A straight bar carries the push of an exoskeleton's hip down the outside of the thigh to a cuff. The datum is the cuff's centre at its highest setting. A hinge knuckle plugs 30 mm into the bar's top, which is 183 mm above the datum, and is held by M3 screws from front and rear, 6 and 22 mm below that top, and by one from outside, 6 mm below it, with a 5.7 mm head. The cuff's slider, with a channel 20.3 × 20.35 mm that reaches 20 mm below and 55 mm above the cuff's centre, must be set up to 40 mm lower in 10 mm steps. A sprung pin, 46 mm above the cuff's centre, locks it from outside with a 6.8 mm collar on a 4 mm neck. To free the slider, the collar, 3.4 mm long, is pushed in until it reaches 5.2 mm below the bar's outer face. The cuff pushes fore and aft with 150 N, 110 mm inboard of the bar. It meets sweat, dust and frequent resetting; 1,000 a year.

The cuff's offset twists the bar with 150 N × 0.110 m = 16.5 N m, so the section has to stay closed. The lock, however, needs a slot. I extrude a 20 × 20 mm tube in 6061 with a second channel, 7.4 mm wide and 4 mm deep, behind the outer wall. The lock's holes and slot open only into that channel, and the tube behind it stays whole. At the thinnest wall, 1.0 mm at the channel's two inner corners, the twist gives about 29 MPa.

Five 7 mm holes, 10 mm apart, take the pin's collar, and a 4.4 mm slot lets its neck pass. The bar is 207 mm long and still fills 39 mm of the slider at the lowest setting.

A longer slot higher up also opens only into the channel. The four recesses in each side are blind, 0.7 mm deep in a 1.9 mm wall. The bar is sawn, milled and hard anodised, because the slider rubs on it.

CAD program (build123d, mm):

```python
"""Thigh bar. The cuff twists it with 16.5 N m at the peak: the long slot opens only into the lock's channel, and the side slots are blind.
x runs up the bar from the height of the cuff's centre at its highest setting, and z outward from the bar's inner face."""

from math import acos, dist, radians, sin, tan
from build123d import *

HIP_Z = 316  # height of the hip axis
HINGE_DROP = 70
CUFF_Z = 50  # height of the cuff's centre
THIGH_TRAVEL = 40
DRAFT = 1
CLEAR = {2: 2.4, 3: 3.4, 4: 4.5, 5: 5.5}  # clearance holes of metric screws
LOCK_PITCH = 10
LOCK_HOLE, LOCK_SLOT = 7, 4.4
LOCK_CELL = (7.4, 5.5)  # a channel behind the lock's slot keeps the bar closed against twist: wide, deep from the outer face
THIGH_LOCK = 46
BAR, BAR_FOOT = (20, 20, 1.5, 1.5), -24
BAR_SIDE, BAR_RECESS, BAR_WEB = 1.9, 0.7, 1.3  # side walls, depth of the recesses in them, wall of the lock's channel
KNUCKLE_DROP = 13
BAR_TOP = HIP_Z - HINGE_DROP - KNUCKLE_DROP - CUFF_Z
BAR_SCREWS = (6, 22)  # below its top
BAR_SLOTS, BAR_SLOT, BAR_LONG_SLOT = (138, 113, 88, 63), (20, 5), (68, 143, 7)


def rectangle(length, width, corner=0, x=0, y=0):
    return [(x + a * length / 2, y + b * width / 2, corner) for a, b in ((-1, -1), (1, -1), (1, 1), (-1, 1))]


def flipped(points):
    return [(p[0], -p[1], *p[2:]) for p in points[::-1]]


def area_of(points):
    return sum(a[0] * b[1] - a[1] * b[0] for a, b in zip(points, points[1:] + points[:1])) / 2


def rounded(points, closed=True):
    """Lines and arcs through the corners (x, y) or (x, y, radius)."""
    spots, runs = [Vector(p[0], p[1]) for p in points], []
    for k, p in enumerate(points):
        here = spots[k]
        if len(p) < 3 or not p[2]:
            runs.append([here])
            continue
        u, v = (spots[k - 1] - here).normalized(), (spots[(k + 1) % len(spots)] - here).normalized()
        half = acos(u.dot(v)) / 2
        runs.append([here + u * (p[2] / tan(half)), here + (u + v).normalized() * (p[2] / sin(half) - p[2]), here + v * (p[2] / tan(half))])
    edges = []
    for k, run in enumerate(runs):
        if len(run) == 3:
            edges.append(Edge.make_three_point_arc(*run))
        following = runs[(k + 1) % len(runs)][0]
        if (closed or k + 1 < len(runs)) and (following - run[-1]).length > 1e-6:
            edges.append(Edge.make_line(run[-1], following))
    return Wire(edges)


def sketch(points, z=0, plane=Plane.XY):
    return plane.offset(z) * Face(rounded(points if area_of(points) > 0 else points[::-1]))


def inset(points, by, open_edge=False):
    """The outline moved inward; with open_edge, its closing edge stays."""
    hand, out = (1 if area_of(points) > 0 else -1), []
    for k, p in enumerate(points):
        a, b = points[k - 1], points[(k + 1) % len(points)]
        (ux, uy), (vx, vy) = [((q[0] - o[0]) / dist(o[:2], q[:2]), (q[1] - o[1]) / dist(o[:2], q[:2])) for o, q in ((a, p), (p, b))]
        du, dv = (0 if open_edge and k == 0 else by * hand), (0 if open_edge and k == len(points) - 1 else by * hand)
        turn = ux * vy - uy * vx
        x, y = ((du * vx - dv * ux) / turn, (du * vy - dv * uy) / turn) if abs(turn) > 1e-6 else (-uy * du, ux * du)
        radius = max(p[2] - (by if turn * hand > 0 else -by), 0.5) if len(p) > 2 and p[2] else 0
        out.append((p[0] + x, p[1] + y, radius))
    return out


def prism(points, z0, z1, draft=0, plane=Plane.XY):
    """The outline at z0, drawn to z1, narrowing by the draft."""
    if not draft:
        return Solid.extrude(sketch(points, z0, plane), plane.z_dir * (z1 - z0))
    top = inset(points, abs(z1 - z0) * tan(radians(draft)))
    return Solid.make_loft([sketch(points, z0, plane).outer_wire(), sketch(top, z1, plane).outer_wire()], True)


def pad(points, z0, z1, draft=0, plane=Plane.XY):
    add(prism(points, z0, z1, draft, plane))


def pocket(points, z0, z1, draft=0, plane=Plane.XY):
    add(prism(points, z0, z1, draft, plane), mode=Mode.SUBTRACT)


def peg(spot, d0, z0, z1, d1=None, plane=Plane.XY):
    """A cylinder or cone from d0 at z0 to d1 at z1."""
    base = Plane(plane.from_local_coords((spot[0], spot[1], z0)), plane.x_dir, plane.z_dir * (1 if z1 > z0 else -1))
    return Solid.make_cylinder(d0 / 2, abs(z1 - z0), base) if d1 is None else Solid.make_cone(d0 / 2, d1 / 2, abs(z1 - z0), base)


def drafted(d, height, draft=DRAFT):
    return d - 2 * abs(height) * tan(radians(draft))


def posts(spots, d, z0, z1, draft=0, plane=Plane.XY, mode=Mode.ADD):
    add([peg(p, d, z0, z1, drafted(d, z1 - z0, draft) if draft else None, plane) for p in spots], mode=mode)


def holes(spots, d, z0, z1, draft=0, plane=Plane.XY):
    posts(spots, d, z0, z1, draft, plane, Mode.SUBTRACT)


def lock_section(size, side, web, more=0):
    """Outline, bore and lock channel of an extruded tube; x runs towards the lock. more: the bore is so much smaller all round."""
    (deep, wide, wall, corner), (cell, depth) = size, LOCK_CELL
    half = [(-deep / 2 + wall, wide / 2 - side, 0.6), (deep / 2 - wall, wide / 2 - side, 0.6), (deep / 2 - wall, cell / 2 + web, 0.6), (deep / 2 - depth - web, cell / 2 + web, 3)]
    return rectangle(deep, wide, corner), inset(half + flipped(half), more), rectangle(depth - wall, cell, 1, (deep - depth - wall) / 2)


BAR_SECTION = lock_section(BAR, BAR_SIDE, BAR_WEB)


def extruded(section, x0, x1, z=0):
    """Along x, with the lock's channel on top."""
    across, (outline, *rooms) = Plane((0, 0, z), (0, 0, 1), (1, 0, 0)), section
    pad(outline, x0, x1, plane=across)
    for room in rooms:
        pocket(room, x0, x1, plane=across)


def keyway(first, travel, z0, z1, way=(1, 0), plane=Plane.XY):
    """A row of holes for a lock pin's collar, joined by a slot for its neck."""
    spots = [(first[0] + way[0] * k, first[1] + way[1] * k) for k in range(0, travel + 1, LOCK_PITCH)]
    holes(spots, LOCK_HOLE, z0, z1, plane=plane)
    middle = [(a + b) / 2 for a, b in zip(spots[0], spots[-1])]
    pocket(rectangle(travel if way[0] else LOCK_SLOT, LOCK_SLOT if way[0] else travel, 0, *middle), z0, z1, plane=plane)


deep, wide, wall, _ = BAR
with BuildPart() as bar:
    extruded(BAR_SECTION, BAR_FOOT, BAR_TOP, deep / 2)
    keyway((THIGH_LOCK - THIGH_TRAVEL, 0), THIGH_TRAVEL, deep - wall - 1, deep)
    with BuildSketch(Plane.XY.offset(deep)):
        with Locations((sum(BAR_LONG_SLOT[:2]) / 2, 0)):
            SlotOverall(BAR_LONG_SLOT[1] - BAR_LONG_SLOT[0], BAR_LONG_SLOT[2])
    extrude(amount=-wall - 1, mode=Mode.SUBTRACT)
    for way in (1, -1):
        with BuildSketch(Plane.XZ.offset(way * wide / 2)):
            with Locations(*[(x, deep / 2) for x in BAR_SLOTS]):
                SlotOverall(*BAR_SLOT)
        extrude(amount=-way * BAR_RECESS, mode=Mode.SUBTRACT)
    holes([(BAR_TOP - x, deep / 2) for x in BAR_SCREWS], CLEAR[3], -wide, wide, plane=Plane.XZ)
    holes([(BAR_TOP - BAR_SCREWS[0], 0)], CLEAR[3], deep / 2, deep)
    holes([(BAR_TOP - BAR_SCREWS[0], 0)], 6, deep - wall - 1, deep)

result = bar.part
```
